This plate bolts under the cart and carries both swivel bearings of a caster. All heights are down from the frame's seat, all widths from the swivel axis.

The seat is 380 mm across the cart and 490 along it, with a 135 mm hole and four tapped M20 holes, 260 mm apart across and 225 along. A roller thrust bearing, 225 mm outside, has its top face 33 mm down. A taper bearing's cup, 125 x 22 mm, has its top level with the seat. The rotating kingpin between them is 90 mm thick. Its flange lies 67 mm down; a rubber dust ring round the thrust bearing needs a flat face 5 to 10 mm above that flange.

Weight on the caster is up to 35 kN. In a stall against an obstacle the cup is pulled down with 170 kN. It must be greased in place. 80 a year.

Both bearings must share one axis, so both seats go into one thick plate: S355, 60 mm, flame-cut and then milled. Sixty leaves 7 mm above the flange for the dust ring.

From below, a 226 mm recess, 27 mm deep, puts its floor against the thrust bearing. From above, a bore of 124.98 mm, 22 deep and ground, holds the cup tight. A 114 mm throat joins them and clears the kingpin.

Between the two seats 11 mm of steel remains, and the stall load hangs on it: 170 kN over π x 125 x 11 mm is 39 MPa in shear, and the shoulder under the cup, less the cup's 1 mm chamfer, bears about 100 MPa.

The outline is 310 x 275 mm, which keeps 25 mm of edge beyond the centres of the four 22 mm bolt holes and fits well inside the seat. A tapped M6 hole in one long side face leads grease into the recess.

The model, in CadQuery:

```python
"""Caster plate.

x runs across the cart, y along it, and z up from the plate's underside, so that the frame's seat is at z = 60.
CROWN_Z, KINGPIN_Z, THRUST_Z and TOP_PLATE_Z are heights above the floor.
"""

import cadquery as cq

CROWN_Z = 350
CROWN_T = 28
KINGPIN_FLANGE_T = 20
KINGPIN_Z = CROWN_Z + CROWN_T
THRUST_OD = 225
THRUST_H = 34
TAPER_OD = 125
CUP_H = 22
THRUST_Z = KINGPIN_Z + KINGPIN_FLANGE_T
TOP_PLATE, TOP_PLATE_T, TOP_PLATE_Z, TOP_PLATE_PITCH, TOP_PLATE_THROAT, TOP_PLATE_R = (310, 275), 60, 405, (260, 225), 114, 20
SWIVEL_NIPPLE_Z = 12

THRUST_DEPTH, SWIVEL_GREASE_WAY = THRUST_Z + THRUST_H - TOP_PLATE_Z, (TOP_PLATE[1] - THRUST_OD) / 2 + 2
SWIVEL_NIPPLE = (0, -TOP_PLATE[1] / 2, SWIVEL_NIPPLE_Z)

room = THRUST_OD / 2 + 0.5
largest = cq.selectors.RadiusNthSelector(-1)

plate = (
    cq.Workplane("XY")
    .box(*TOP_PLATE, TOP_PLATE_T, centered=(True, True, False))
    .edges("|Z")
    .fillet(TOP_PLATE_R)
)

# throat and bearing cup seat, with a lead-in at the top
plate = plate.faces(">Z").workplane().cboreHole(TOP_PLATE_THROAT, TAPER_OD - 0.02, CUP_H)
plate = plate.faces(">Z").edges(largest).chamfer(1)

# room for the thrust bearing, with a lead-in at the underside
plate = plate.faces("<Z").workplane().circle(room).cutBlind(-THRUST_DEPTH)
plate = plate.faces("<Z").edges(largest).chamfer(1)

plate = plate.faces(">Z").workplane().rarray(*TOP_PLATE_PITCH, 2, 2).hole(22)

nipple = cq.Workplane("XZ", origin=SWIVEL_NIPPLE)
plate = plate.cut(nipple.circle(6 / 2).extrude(-10))  # tapped M6 for the grease nipple
plate = plate.cut(cq.Workplane("XZ", origin=SWIVEL_NIPPLE).circle(5 / 2).extrude(-SWIVEL_GREASE_WAY))

result = plate
```
